A thin shaft links a micro servo's output gear to its position sensor and carries a free-running gear on the way. Sizes in mm; z from the top of its ball bearing.

- Bearing: bore 3, 2 wide, inner ring 4.2 across. Load up to 34 N sideways, 5 N downward.
- Sensor: D-shaped bore 1.2 across, flat 0.35 off centre, z -3.3 to -6.1.
- Free gear: bore 1.41, z 1.55 to 5.1. It needs a face to stand on.
- Output gear: socket 1.418 across, z 5.2 to 8.4, with a flat 0.46 off centre at its end; bonded. Both flats face the same way, so that the sensor is centred at mid travel.
- A wheel 9.18 across turns on an axis 5.7 away, z 0.6 to 1.4.
- 100,000 a year; greased.

Bending decides the steel. From the bearing's middle to the output gear's socket is 6.2 mm, and a 1.398 mm axle has a section modulus of 0.268 mm³, so 34 N gives 34 x 6.2 / 0.268 = 790 MPa. I use 42CrMo4, hardened and tempered to 52 HRC, which also gives the free gear a hard surface to run on.

The blank is cold headed: both ends are extruded and the flange is upset. It is then ground all over, and both flats are cut in the same holding, so they stay in line.

The flange is 4.0 mm across and 0.35 mm thick. It rests on the bearing's inner ring alone and takes the downward push. Above it, a 2.0 mm collar carries the free gear and clears the neighbouring wheel by 5.7 - 4.59 - 1.0 = 0.11 mm. The journal is 2.995 mm and the tail 1.195 mm. Tapered ends guide the shaft into sensor and gear.

CAD program (FreeCAD, mm):

```python
"""Inner shaft. The part's z = 0 is its foot, 5.9 below the bearing's top. The levels in the constants are the servo's own, in which the bearing's top is at 15.5."""

import FreeCAD as App
import Part
from FreeCAD import Vector

LEAD_IN = 0.2
DECK_Z, CEILING_Z = 15.8, 24.7
WHEEL_Z = {1: 16.1, 2: 17.15, 3: 18.5, 4: 20.7}  # undersides
END_PLAY = 0.1
RUNNING_PLAY = 0.005  # of ground journals in the bearings and the potentiometer
GEAR_PLAY = 0.012  # of the compound gears, 0.01 to 0.02: bores sized to H6 before hardening, on axles ground to h5
AXLE_BORE = 1.41
NOSE_H = 0.1
BREAK = 0.1
GEAR_Z = {
    1: (DECK_Z, WHEEL_Z[3] - NOSE_H),
    2: (WHEEL_Z[2] - NOSE_H, WHEEL_Z[4] - END_PLAY),
    3: (WHEEL_Z[3] - NOSE_H, CEILING_Z - END_PLAY),
}
LOWER_BEARING = (3.0, 7.0, 2.0, 4.2)  # 618/3, open
LOWER_BEARING_Z = 13.5
INNER_SHAFT_Z, INNER_SHAFT_TOP = 9.6, 23.9
TAIL_D, FLANGE_D, FLANGE_T, COLLAR_D = 1.2, 4.0, 0.35, 2.0
AXLE_D = AXLE_BORE - GEAR_PLAY
POINT_R, POINT_L = 0.28, 0.4  # lead-in at both ends, down to under the flats
TAIL_FLAT_L, TAIL_FLAT_OFF, TOP_FLAT_L, TOP_FLAT_OFF = 3.0, 0.35, 1.2, 0.45


def half_section(points):
    """The half section through (radius, z) points, to be revolved about z."""
    corners = [Vector(r, 0, z) for r, z in points]
    return Part.Face(Part.makePolygon(corners + corners[:1]))


def inner_shaft_profile():
    """(radius, z) from its foot up: tail in the potentiometer, journal, flange on the bearing's inner ring, collar under the second gear, axle."""
    tail_r, journal_r, axle_r = (TAIL_D - RUNNING_PLAY) / 2, (LOWER_BEARING[0] - RUNNING_PLAY) / 2, AXLE_D / 2
    flange_z, collar_z = LOWER_BEARING_Z + LOWER_BEARING[2], GEAR_Z[2][0]
    points = [(tail_r - POINT_R, INNER_SHAFT_Z), (tail_r, INNER_SHAFT_Z + POINT_L), (tail_r, LOWER_BEARING_Z - POINT_L),
              (journal_r - POINT_R, LOWER_BEARING_Z - BREAK), (journal_r, LOWER_BEARING_Z + LEAD_IN), (journal_r, flange_z),
              (FLANGE_D / 2, flange_z), (FLANGE_D / 2, flange_z + FLANGE_T), (COLLAR_D / 2, flange_z + FLANGE_T), (COLLAR_D / 2, collar_z),
              (axle_r + BREAK / 2, collar_z), (axle_r, collar_z + BREAK), (axle_r, INNER_SHAFT_TOP - POINT_L), (axle_r - POINT_R, INNER_SHAFT_TOP)]
    return [(r, z - INNER_SHAFT_Z) for r, z in points]


length = INNER_SHAFT_TOP - INNER_SHAFT_Z
shaft = half_section([(0, 0), *inner_shaft_profile(), (0, length)]).revolve(Vector(0, 0, 0), Vector(0, 0, 1), 360)
for off, z, flat_l in ((TAIL_FLAT_OFF, 0, TAIL_FLAT_L), (TOP_FLAT_OFF, length - TOP_FLAT_L, TOP_FLAT_L)):
    shaft = shaft.cut(Part.makeBox(AXLE_BORE, AXLE_BORE, flat_l, Vector(off, -AXLE_BORE / 2, z)))

result = shaft
Part.show(result)
```
